- Purpose: carry eight magnets on a motor shaft and close their magnetic circuit.
- Shaft seat: 15.025 mm diameter, within 0.004 mm, 27 mm long, ending at a 19 mm collar, with a relief groove 1.3 mm wide beside the collar. The core is pushed on toward the collar.
- Magnets: 7.8 mm wide, 27 mm long, with flat backs 10.6 mm from the axis, evenly spaced and bonded.
- Half of each pole's flux turns sideways in the core: about 3.3 mWb per metre of length.
- Torque 1.91 N m peak, both ways; speed up to 4500 rpm.
- Winding close by, at about 100 °C.
- One a motor, 20,000 a year.

The shape is the same all along its length: an octagon with a round hole. That suits pressing and sintering, which gives the eight bonding flats without milling. Only the bore is machined, reamed to 15 H6.

The core is 21.2 mm across flats, which puts each flat at 10.6 mm. A flat is 8.8 mm wide before its corners are rounded to 0.8 mm, so the 7.8 mm magnet finds its full seat. Between flat and bore 3.1 mm of iron remains under the middle of a magnet, where the flux parts to both sides. The full half crosses between the magnets, at the rounded corners, where the iron is 3.9 mm thick. The flux density there is 3.3 / 3.9 = about 0.85 T, even without counting the shaft.

The fit on the shaft is 0.010 to 0.029 mm tight. At the loose end the pressure is some 23 MPa, which over the 25.7 mm beside the relief groove holds roughly 20 N m at a friction of 0.1. A key isn't needed. A 0.5 mm chamfer at the leading end starts the core on its seat.

CAD program (build123d, mm):

```python
"""Rotor core."""

from build123d import *

LEAD = -0.5
LAMINATION_T = 0.5
LAMINATIONS = 54
STACK = LAMINATIONS * LAMINATION_T
POLES = 8
CORE_FLATS = 21.2
CORE_BORE = 15
FLIP = Rot(180, 0, 0)


def core_section():
    with BuildSketch() as section:
        RegularPolygon(CORE_FLATS / 2, POLES, major_radius=False, rotation=180 / POLES)
        fillet(section.vertices(), 0.8)
    return section.sketch


with BuildPart() as core:
    extrude(core_section(), amount=STACK)
    with Locations(FLIP):
        CounterSinkHole(CORE_BORE / 2, CORE_BORE / 2 - LEAD, STACK, 90)

result = core.part
```
